The upper run of a robot's rubber track needs a steady rest where it could sag or slap.

Datum: centre of the rear of two support posts; forward and up positive.
- The second post is 56 mm ahead at the same height. Both are 14 mm across, end in a flat face 67 mm from the robot's side plate and have an M5 thread.
- The belt spans 11 to 86 mm from the plate. Its tooth tips pass 12.45 mm above the datum.
- A guide rib hangs to 8.75 mm above the datum, between 44.5 and 52.5 mm from the plate.
- A 44 mm roller has its centre 94 mm ahead and 40.5 mm below.
- Load: the run's own 4 N, up to 20 N when it slaps. Belt speed 0.32 m/s.
- It must not cut the rubber. 600 a year.

I hang a plate on edge across the posts, so its narrow top becomes the rest. It is 4 mm 6061-T6, laser-cut, about 102 mm long and 25.5 mm high. The load is too small to set the thickness.

The top edge stands 11.5 mm above the datum, 0.95 mm below the tooth tips. A taut belt therefore runs free, and a slack one lands after a short drop. Standing on the posts' outer faces, the plate is 14.5 mm clear of the guide rib, which would otherwise foul it.

The front end slopes, the corners are rounded and the lower edge has a shallow arch. Tumbling rounds the cut edges before they meet rubber. Two 5.5 mm holes take the M5 screws. The bottom edge lies 14 mm below the datum, above the top of the roller.

CAD program (CadQuery, mm):

```python
"""Guide rail.

x points forward and y up; the brief's datum, the centre of the rear post, lies at (-6, 73).
"""

import cadquery as cq

CLEAR = {3: 3.4, 4: 4.5, 5: 5.5, 6: 6.6}  # clearance holes
GUIDE_X0 = -18
GUIDE_X1 = 82
GUIDE_Z0 = 59
GUIDE_Z1 = 84.5
GUIDE_T = 4
GUIDE_ARCH = (36, 36, 30)
GUIDE_POSTS = [(-6, 73), (50, 73)]

arch = cq.Workplane("XY").center(*GUIDE_ARCH[:2]).circle(GUIDE_ARCH[2]).extrude(GUIDE_T)

rail = (
    cq.Workplane("XY")
    .polyline([(GUIDE_X0, GUIDE_Z0), (GUIDE_X1 - 8, GUIDE_Z0), (GUIDE_X1 + 4, GUIDE_Z1), (GUIDE_X0, GUIDE_Z1)])
    .close()
    .extrude(GUIDE_T)
    .edges("|Z").edges("<X").edges("<Y").fillet(11)
    .edges("|Z")
    .filter(lambda e: e.Center().y > GUIDE_Z1 - 1 or e.Center().x > GUIDE_X1 - 10)
    .fillet(4)
    .cut(arch)
    .faces(">Z").workplane(origin=(0, 0, GUIDE_T))
    .pushPoints(GUIDE_POSTS)
    .hole(CLEAR[5])
)

result = rail
```
